This rear bezel of a plug-in fan module frames two air outlets centred at x ±20.6 mm, gives the hand a grip, and houses a latch lever that a finger presses down 2.6 mm. Measured from the centre of its back face (y up, z toward the hand), a steel plate closes the back, eight 2.9 mm screws enter to z 8.5 at x ±4.6 and ±36.6, y ±16, and the lever needs stops at y ±12.8, guides for a 3 mm fin at x 0 reaching y ±17.8 and z 10.75, a spring floor at y −18.25, free room at x −1.5 to 7.2, y −9.1 to 7.5 out to z 28.2, and a way through the top for its 0.8 mm pawl at z 0.25 to 5.65. The top right screw also clamps the foot of an earth clip between plate and bezel, 0.08 mm thick, at x 33.1 to 39.1 and y 13.5 to 18.5, with a 3.8 mm stem running up at x 35; its seat in the bezel is to be 0.04 mm deep, so that the foot is pinched. It fits an 82.5 x 41.3 opening, ends by z 35, and takes 100 N of pull and 50 N sideways at the grip, and 50 N upward at x 2.5 from a finger that squeezes from below the lever; 50,000 a year, flame class V-0.

The lever takes the middle, so the handle stands just left of it: 5.1 mm thick, 16.2 high, ending in a 14.4 mm square pad. A 2 mm deep finger hollow is its weak section, where 50 N sideways gives 50 × 14.2 / 27 = 26 MPa. PC-ABS V0 carries that and moulds in one piece; the cored column behind the handle also twists, and needs a test. The mould parts behind the lip, and a slide forms the handle.

A header above and one below the opening each hold two inner screws and one lever guide, so the same thick places do both jobs. The column between them is cored from behind. Pilot holes are 2.4 mm and 10 deep for 8.5 mm of screw.

The outlet narrows at 5° a side toward the lip, which lets the core draw out backwards and leaves side walls of 1.25 to 2.5 mm. A 1.8 mm finger rest under the lever takes the other half of the squeeze, so pressing doesn't push the module down. At its root, 50 N gives 50 × 4.4 / 7.2 = 31 MPa, which PC-ABS carries too.

The model, in FreeCAD:

```python
"""Bezel."""

import FreeCAD as App
import Part
from FreeCAD import Vector
from math import acos, cos, degrees, radians, sin, tan

DRAFT = 0.6
FAN_PITCH = 41.2
HOLE_PITCH = 32
CLIP_T = 0.08
CLIP_X = 35
CLIP_FOOT = (6, 5)
CLIP_PINCH = 0.04
BEZEL_L, LIP_T, LIP_W, LIP_H, CORNER_R = 12.5, 1.5, 79.8, 39.8, 3
SHELL_W, SHELL_H, ROOF_W, OPENING_W, OPENING_H, FLARE = 79, 39, 70.6, 74, 34, 5
RIB_W, RIB_PITCH, SCREW_BOSS_D = 1.3, 6.8, 6.2
HEADER_W, HEADER_Y, COLUMN_LEFT, COLUMN_RIGHT = 14.6, 12.8, -7, -1.9
HANDLE_TOP, HANDLE_END, PAD, PAD_T, SLOT_W, SLOT_L = 5, 28.7, 14.4, 2.8, 1.2, 5.9
PILOT_D, GUIDE_W, GUIDE_Y = 2.4, 3.4, 18.3
HANDLE_BOTTOM, REST_T, REST_RIGHT = -11.2, 1.8, 5  # the finger rest under the lever
PARTING = BEZEL_L - LIP_T
FAN_X = (-FAN_PITCH / 2, FAN_PITCH / 2)
SCREWS = [(x + i * HOLE_PITCH / 2, j * HOLE_PITCH / 2) for x in FAN_X for i in (-1, 1) for j in (-1, 1)]
Z = Vector(0, 0, 1)


def rounded(width, height, radius, center=(0, 0), z=0):
    """Draws a rounded rectangle at the center; radius 0 leaves the corners sharp."""
    x, y = center
    w, h = width / 2, height / 2
    if radius == 0:
        corners = [(-w, -h), (w, -h), (w, h), (-w, h), (-w, -h)]
        return Part.makePolygon([Vector(x + i, y + j, z) for i, j in corners])
    a, b = w - radius, h - radius
    return Part.Wire([
        Part.makeLine(Vector(x - a, y - h, z), Vector(x + a, y - h, z)),
        Part.makeCircle(radius, Vector(x + a, y - b, z), Z, 270, 360),
        Part.makeLine(Vector(x + w, y - b, z), Vector(x + w, y + b, z)),
        Part.makeCircle(radius, Vector(x + a, y + b, z), Z, 0, 90),
        Part.makeLine(Vector(x + a, y + h, z), Vector(x - a, y + h, z)),
        Part.makeCircle(radius, Vector(x - a, y + b, z), Z, 90, 180),
        Part.makeLine(Vector(x - w, y + b, z), Vector(x - w, y - b, z)),
        Part.makeCircle(radius, Vector(x - a, y - b, z), Z, 180, 270),
    ])


def drafted(width, height, radius, start, end, draft=DRAFT, center=(0, 0)):
    """Lofts a rounded rectangle along z: full size at start, drafted toward end."""
    inset = abs(end - start) * tan(radians(draft))
    end_radius = radius - inset if radius else 0
    return Part.makeLoft(
        [
            rounded(width, height, radius, center, start),
            rounded(width - 2 * inset, height - 2 * inset, end_radius, center, end),
        ],
        True,
        True,
    )


def plate(width, height, radius, z, thickness, fillet):
    """Makes a rounded plate with its top edges filleted."""
    solid = Part.Face(rounded(width, height, radius, z=z)).extrude(Vector(0, 0, thickness))
    top = [edge for edge in solid.Edges if edge.BoundBox.ZMin > z + thickness - 0.01]
    return solid.makeFillet(fillet, top)


def half_column():
    """Builds the half of the column at y > 0, drafted below the parting plane and straight above."""
    drop = PARTING * tan(radians(DRAFT))
    round_x, round_y, back = HEADER_W / 2 - 2, HEADER_Y + 2, SHELL_H / 2 - 1
    turn = acos((-round_x - COLUMN_LEFT) / 2)  # where the left side runs into the header's corner
    notch_y = round_y - 2 * sin(turn)
    turn = degrees(turn)

    def flats(inset, z):
        left, right, x = COLUMN_LEFT + inset, COLUMN_RIGHT - inset, HEADER_W / 2 - inset
        return [
            (Vector(right, 0, z), Vector(right, HEADER_Y, z)),
            (Vector(COLUMN_RIGHT, HEADER_Y + inset, z), Vector(round_x, HEADER_Y + inset, z)),
            (Vector(x, round_y, z), Vector(x, back, z)),
            (Vector(x, back, z), Vector(-x, back, z)),
            (Vector(-x, back, z), Vector(-x, round_y, z)),
            (Vector(left, notch_y, z), Vector(left, 0, z)),
            (Vector(left, 0, z), Vector(right, 0, z)),
        ]

    # x, y, radius at the parting plane, radius at z = 0, start and end angle
    rounds = [
        (COLUMN_RIGHT, HEADER_Y, 0, drop, 90, 180),
        (round_x, round_y, 2, 2 - drop, 270, 360),
        (-round_x, round_y, 2, 2 - drop, 180, 180 + turn),
        (COLUMN_LEFT, notch_y, 0, drop, 0, turn),
    ]
    walls, top, foot = [], [], []
    for (a, b), (c, d) in zip(flats(0, PARTING), flats(drop, 0)):
        walls.append(Part.Face(Part.makePolygon([a, b, d, c, a])))
        top.append(Part.makeLine(a, b))
        foot.append(Part.makeLine(c, d))
    for x, y, top_r, foot_r, start, end in rounds:
        center = Vector(x, y, 0)
        ray = Vector(cos(radians(start)), sin(radians(start)), 0)
        side = Part.makeLine(center + ray * foot_r, center + ray * top_r + Vector(0, 0, PARTING))
        walls.append(side.revolve(center, Z, end - start))
        foot.append(Part.makeCircle(foot_r, center, Z, start, end))
        if top_r:
            top.append(Part.makeCircle(top_r, Vector(x, y, PARTING), Z, start, end))
    top_face = Part.Face(Part.Wire(Part.sortEdges(top)[0]))
    foot_face = Part.Face(Part.Wire(Part.sortEdges(foot)[0]))
    lower = Part.Solid(Part.Shell(walls + [top_face, foot_face]))
    return lower.fuse(top_face.extrude(Vector(0, 0, LIP_T)))


flare = 2 * PARTING * tan(radians(FLARE))
shell = drafted(SHELL_W, SHELL_H, CORNER_R, PARTING, 0, 1.5)
roof = drafted(ROOF_W, LIP_H, 0, PARTING, 0)
duct = drafted(OPENING_W + flare, OPENING_H + flare, 0, 0, PARTING, FLARE)
ribs = [
    drafted(RIB_W, 1.8, 0, PARTING, 0, center=(x + i * RIB_PITCH, y * (OPENING_H + 1.8) / 2))
    for x in FAN_X
    for y in (-1, 1)
    for i in (-1, 0, 1)
] + [
    drafted(1.8, RIB_W, 0, PARTING, 0, center=(x * (OPENING_W + 1.8) / 2, i * RIB_PITCH))
    for x in (-1, 1)
    for i in (-1, 0, 1)
]
boss_x, boss_y = (FAN_PITCH + HOLE_PITCH + SCREW_BOSS_D) / 2, (HOLE_PITCH + SCREW_BOSS_D) / 2
boss_limit = Part.makeBox(
    SHELL_W - 2.6, SHELL_H - 2.6, PARTING, Vector(-(SHELL_W - 2.6) / 2, -(SHELL_H - 2.6) / 2, 0)
)
bosses = [
    drafted(
        2 * SCREW_BOSS_D, 2 * SCREW_BOSS_D, SCREW_BOSS_D / 2, PARTING, 0, center=(i * boss_x, j * boss_y)
    ).common(boss_limit)
    for i in (-1, 1)
    for j in (-1, 1)
]
# with a header above and below, for the inner screws and the latch guides
column = half_column()
column = column.fuse(column.mirror(Vector(0, 0, 0), Vector(0, 1, 0))).removeSplitter()
guides = [
    drafted(
        GUIDE_W + 0.2, GUIDE_Y - HEADER_Y + 1, 0, 0, PARTING, 0.5, (0, j * (HEADER_Y + GUIDE_Y - 1) / 2)
    )
    for j in (-1, 1)
]
coring = drafted(2.4, 2 * HEADER_Y, 1, 0, PARTING - 0.5, 1, ((COLUMN_LEFT + COLUMN_RIGHT) / 2, 0))
rest = drafted(  # the lever is squeezed toward it
    REST_RIGHT - COLUMN_RIGHT + 1,
    REST_T,
    0.6,
    HANDLE_END,
    BEZEL_L,
    center=((REST_RIGHT + COLUMN_RIGHT - 1) / 2, HANDLE_BOTTOM + REST_T / 2),
)
pilot_l = PARTING - 1
pilots = [
    Part.makeCone(PILOT_D / 2, PILOT_D / 2 - pilot_l * tan(radians(DRAFT)), pilot_l, Vector(x, y, 0))
    for x, y in SCREWS
]
slot = drafted(SLOT_W + 0.1, 3, 0, 0, SLOT_L, center=(0, LIP_H / 2 - 1))

lip = plate(LIP_W, LIP_H, CORNER_R, PARTING, LIP_T, 0.7).cut(
    Part.makeBox(OPENING_W, OPENING_H, LIP_T, Vector(-OPENING_W / 2, -OPENING_H / 2, PARTING))
)
bezel = shell.fuse(roof).cut(duct).fuse(lip).removeSplitter()
for inner in ribs + bosses + [column]:
    bezel = bezel.fuse(inner)
bezel = bezel.removeSplitter()

handle = Part.Face(
    Part.makePolygon([
        Vector(COLUMN_LEFT, HANDLE_TOP, BEZEL_L),
        Vector(COLUMN_RIGHT, HANDLE_TOP, BEZEL_L),
        Vector(COLUMN_RIGHT + 0.15, HANDLE_TOP, HANDLE_END),
        Vector(COLUMN_LEFT, HANDLE_TOP, HANDLE_END),
        Vector(COLUMN_LEFT, HANDLE_TOP, BEZEL_L),
    ])
).extrude(Vector(0, HANDLE_BOTTOM - HANDLE_TOP, 0))
pad = plate(PAD, PAD, 1.5, HANDLE_END, PAD_T, 0.5)
hollow = drafted(HANDLE_TOP - HANDLE_BOTTOM - 4, HANDLE_END - BEZEL_L - 3, 1.5, 0, 2, 2)  # finger hollow
hollow.Placement = App.Placement(
    Vector(COLUMN_LEFT, (HANDLE_TOP + HANDLE_BOTTOM) / 2, (BEZEL_L + HANDLE_END) / 2 + 0.5),
    App.Rotation(Vector(1, 1, 1), 120),
)
seat_w, seat_h, seat_t = CLIP_FOOT[0] + 2.4, CLIP_FOOT[1] + 3, 2 * (CLIP_T - CLIP_PINCH)
seat = Part.makeBox(  # seat of the earth clip
    seat_w, seat_h, seat_t, Vector(CLIP_X + 2 - seat_w / 2, LIP_H / 2 - 2.6 - seat_h / 2, -seat_t / 2)
)
bezel = bezel.fuse(handle).fuse(rest).fuse(pad).removeSplitter()
for tool in [hollow] + guides + [coring, slot] + pilots + [seat]:
    bezel = bezel.cut(tool)

result = bezel.removeSplitter()
Part.show(result)
```
